A plate carrier on a laboratory instrument must shift sideways by hand to seven places, 2.25 mm apart and up to 6.75 mm each way, and this part moves it. From the axis of a fixed 4 mm pivot pin, a 3 mm pin in the carrier stands 28.5 mm away. At 59 mm a sprung 3 mm ball presses up from below with 6 to 12 N and can enter 0.75 mm. The part slides on a flat pad, under the carrier, in a way 3.8 mm high and 53 mm wide that starts 10 mm behind the pivot and ends 103 mm in front of it. This way is cut into the carrier's underside and shifts with the carrier, which guide screws stop at both ends of its travel. A finger grip sits 114.5 to 130.5 mm from the pivot. Expect a careless push of 50 N on the grip at either end of travel, and wiping with ethanol. Yearly need: 800.

To shift the carrier 6.75 mm at a radius of 28.5 mm, the lever swings 13.3° each way. A 4.6 x 3.2 mm slot drives the carrier's pin, whose distance from the pivot changes with the swing.

I cut it from stainless 304 plate and grind both faces to 3.6 mm. That leaves 0.2 mm in the way, so the carrier rests on its pad and not on the lever.

Seven conical seats of 118° lie on the 59 mm radius, 1 mm deep and 3.3 mm across, with over 1 mm of land between them. A 12 N ball resists with 12 x tan 31° = 7 N, which is 3.5 N at the grip before friction.

Round the seats the lever widens to a fan. At full swing its flank lies against the wall of the way and spares the carrier's pin. Beyond the fan the arm is 10 mm wide: 50 N over 50 mm give 2.5 N m and 42 MPa. A 6 mm tongue takes the grip.

The model, in FreeCAD:

```python
"""Lever. The origin is the axis of the pin in the carrier (the nest) at its middle place, so the pivot lies at x = -28.5; the underside, with the seats, lies on z = 0.
At full swing a flank of its fan lies against the wall of its way in the nest, which spares the pins. stock: what is ground off each face."""

import math
import FreeCAD as App
import Part
from FreeCAD import Vector

LEVER_WAY_W = 53
LEVER_T, LEVER_W, LEVER_TIP_W, LEVER_END, LEVER_PIVOT_D = 3.6, 10, 6, 98, 4.1
GRIP_X = (86, 102)
NEST_STEP, NEST_DETENTS = 2.25, range(-3, 4)
NEST_SHIFT = NEST_STEP * NEST_DETENTS[-1]
LEVER_ARM, DETENT_R = 28.5, 59  # from the pivot to the nest's pin and to the detent
DETENT_BALL, DETENT_RISE, DETENT_CONE = 3, 0.75, 118  # the ball stands so far into a conical seat in the lever
DETENT_DEPTH = DETENT_RISE + DETENT_BALL / 2 * (1 / math.sin(math.radians(DETENT_CONE / 2)) - 1)
LEVER_ANGLES = [math.degrees(math.atan(k * NEST_STEP / LEVER_ARM)) for k in NEST_DETENTS]
LEVER_SWING = LEVER_ANGLES[-1]


def ring_of(diameter, angles, x=0, y=0):
    return [(x + diameter / 2 * math.cos(math.radians(a)), y + diameter / 2 * math.sin(math.radians(a))) for a in angles]


def outline(corners):
    """A polygon; a third number rounds that corner."""
    points = [Vector(corner[0], corner[1], 0) for corner in corners]
    bends = []  # start, middle and end of each corner's arc
    for i, corner in enumerate(corners):
        point = points[i]
        if len(corner) < 3 or not corner[2]:
            bends.append((point, None, point))
            continue
        radius = corner[2]
        back = (points[i - 1] - point).normalize()
        ahead = (points[(i + 1) % len(points)] - point).normalize()
        half = back.getAngle(ahead) / 2
        reach = radius / math.tan(half)
        inward = (back + ahead).normalize()
        middle = point + inward * (radius / math.sin(half) - radius)
        bends.append((point + back * reach, middle, point + ahead * reach))
    edges = []
    for (start, middle, end), following in zip(bends, bends[1:] + bends[:1]):
        if middle is not None:
            edges.append(Part.Arc(start, middle, end).toShape())
        edges.append(Part.LineSegment(end, following[0]).toShape())
    return Part.Face(Part.Wire(edges))


def prism(face, span):
    """Extrudes a face in the XY plane over span along z."""
    return face.translated(Vector(0, 0, span[0])).extrude(Vector(0, 0, size(span)))


def slot(x, y, length, width):
    r, h = width / 2, (length - width) / 2
    return Part.Face(Part.Wire([
        Part.LineSegment(Vector(x - h, y - r, 0), Vector(x + h, y - r, 0)).toShape(),
        Part.Arc(Vector(x + h, y - r, 0), Vector(x + h + r, y, 0), Vector(x + h, y + r, 0)).toShape(),
        Part.LineSegment(Vector(x + h, y + r, 0), Vector(x - h, y + r, 0)).toShape(),
        Part.Arc(Vector(x - h, y + r, 0), Vector(x - h - r, y, 0), Vector(x - h, y - r, 0)).toShape(),
    ]))


def size(span):
    return span[1] - span[0]


DETENT_SEATS = ring_of(2 * DETENT_R, LEVER_ANGLES, -LEVER_ARM)
stock = 0
seats = True

tip, fan, swing, span = LEVER_TIP_W / 2, DETENT_R - LEVER_ARM, math.radians(LEVER_SWING), (-stock, LEVER_T + stock)
flank = [(x, (LEVER_WAY_W / 2 + NEST_SHIFT) / math.cos(swing) - (x + LEVER_ARM) * math.tan(swing), 3) for x in (fan - 6, fan + 5)]
edge = [(-LEVER_ARM - 7, 7, 6), (fan - 20, 7, 10), *flank, (fan + 14, LEVER_W / 2, 6), (GRIP_X[0], LEVER_W / 2), (GRIP_X[0], tip), (LEVER_END, tip, 1)]
lever = prism(outline(edge + [(x, -y, *r) for x, y, *r in reversed(edge)]), span)
lever = lever.cut(Part.makeCylinder(LEVER_PIVOT_D / 2, size(span), Vector(-LEVER_ARM, 0, -stock)))
lever = lever.cut(prism(slot(0.4, 0, 4.6, 3.2), span))
if seats:
    for x, y in DETENT_SEATS:
        lever = lever.cut(Part.makeCone(DETENT_DEPTH * math.tan(math.radians(DETENT_CONE / 2)), 0, DETENT_DEPTH, Vector(x, y, 0)))

result = lever
Part.show(result)
```
